This plate ties the side walls of a pool robot together near the floor and carries ballast and sensors. Datum: x aft from the main housing's axis, y from the centre line, floor at z 0.
- Side walls: inner faces at y ±168, with M5 screws entering at x -26 and 39, z 12.
- Two 1 kg ballast bars on top, at x -33 and 22, each with M5 screws at y ±50.
- Four sensor carriers on top, centred at x -96 and -12, y ±117. Each has M4 screws 26 mm either side of its centre in y. Sensor tips, up to 13 mm across, reach up to 5 mm below the carriers and need open water.
- A cable splice at (37, -128), with M4 screws 18 mm either side in y.
- Keep clear: a 108 mm water column centred at x -178, everything aft of x 120, and the lowest 4 mm above the floor.
- Chlorinated water; one a year.

The ballast is only about 20 N, so the edge threads set the thickness rather than bending. In 12 mm polypropylene, an M5 thread in the edge has 3.5 mm of plastic above and below. With its screws at z 12, the plate hangs 6 mm clear of the floor. It is routed from sheet, with the edges drilled and tapped 15 mm deep.

The bow end is forked. Its middle edge stops at x -114, while two prongs run forward on either side of the water column, which reaches back to x -124. The plate ends at x 58, well short of the aft limit.

Each pair of sensors shares one window, 132 by 38 mm. The tips hang inside it, open to the water below yet above the plate's underside, which shields them from knocks. The carriers bridge the window, with their screws 7 mm beyond its edges.

The part in CadQuery (millimetres):

```python
"""Bottom plate. Forked at the bow, to leave the fore thruster's water free. Here z counts from the plate's underside, 6 mm above the floor."""

import cadquery as cq

PITCH = {2.5: 0.45, 3: 0.5, 4: 0.7, 5: 0.8, 8: 1, 12: 1.5, 16: 1.5, 20: 1.5}
SHEET = 12
HALF_W = 180
INNER = HALF_W - SHEET
EDGE_THREAD = 15
DECK_Z, TOP_Z, BOTTOM_Z = 100, 202, 6  # undersides of the decks
ARCH = (58, 176, 14)  # from, to, height
DECK_SCREWS = {"fore": (DECK_Z, (-150, -122)), "aft": (DECK_Z, (234,)), "top": (TOP_Z, (124, 205)), "bottom": (BOTTOM_Z, (-26, 39))}
BOTTOM_WINDOW = (-118, 14, 98, 136)  # x and y, from and to, on each side
BRIDGE_SCREW_Y = 26
DEPTH_SENSOR, HYDROPHONES = (-96, -117), [(-12, -117), (-96, 117), (-12, 117)]
SPLICE_XY = (37, -128)
SPLICE_SCREW_Y = 18
WEIGHT_SCREW_Y = 50
WEIGHTS_X = (-33, 22)  # two on the bottom plate


def outline(points, height):
    """A polygonal plate; a third number rounds that corner."""
    body = cq.Workplane("XY").polyline([p[:2] for p in points]).close().extrude(height)
    for x, y, r in points:
        body = body.edges(cq.selectors.NearestToPointSelector((x, y, height / 2))).fillet(r)
    return body


def both_sides(points):
    """An outline that is symmetric about the centre line, from its far half."""
    return points + [(p[0], -p[1], *p[2:]) for p in points[::-1]]


def core_depth(m, depth):
    """The tap drill goes on under the thread."""
    return round(depth + 1.5 * PITCH[m] + 0.3, 1)


def edge_holes(deck, m=5):
    """Blind threads in both side edges."""
    holes = cq.Workplane("XY")
    for s in (-1, 1):
        for d, depth in ((m, EDGE_THREAD), (round(m - PITCH[m], 2), core_depth(m, EDGE_THREAD))):
            drills = (
                cq.Workplane("XZ", origin=(0, s * INNER, SHEET / 2))
                .pushPoints([(x, 0) for x in DECK_SCREWS[deck][1]])
                .circle(d / 2)
                .extrude(s * depth)
            )
            holes = holes.add(drills)
    return holes


WEIGHT_HOLES = [(x, s * WEIGHT_SCREW_Y) for x in WEIGHTS_X for s in (-1, 1)]
BRIDGES = [DEPTH_SENSOR, *HYDROPHONES]
BRIDGE_HOLES = [(x, y + s * BRIDGE_SCREW_Y) for x, y in BRIDGES for s in (-1, 1)]
SPLICE_HOLES = [(SPLICE_XY[0], SPLICE_XY[1] + s * SPLICE_SCREW_Y) for s in (-1, 1)]

front, rear, inner, outer = BOTTOM_WINDOW
plate = outline(both_sides([(-114, 62, 30), (-164, 62, 12), (-196, INNER, 6), (ARCH[0], INNER, 2)]), SHEET)
for s in (-1, 1):
    window = (
        cq.Workplane("XY")
        .center((front + rear) / 2, s * (inner + outer) / 2)
        .rect(rear - front, outer - inner)
        .extrude(SHEET)
        .edges("|Z")
        .fillet(12)
    )
    plate = plate.cut(window)

plate = (
    plate.faces(">Z")
    .workplane(origin=(0, 0, SHEET))
    .pushPoints(BRIDGE_HOLES + SPLICE_HOLES)
    .hole(4)
    .pushPoints(WEIGHT_HOLES)
    .hole(5)
)
for drills in edge_holes("bottom").vals():
    plate = plate.cut(cq.Workplane(obj=drills))

result = plate
```
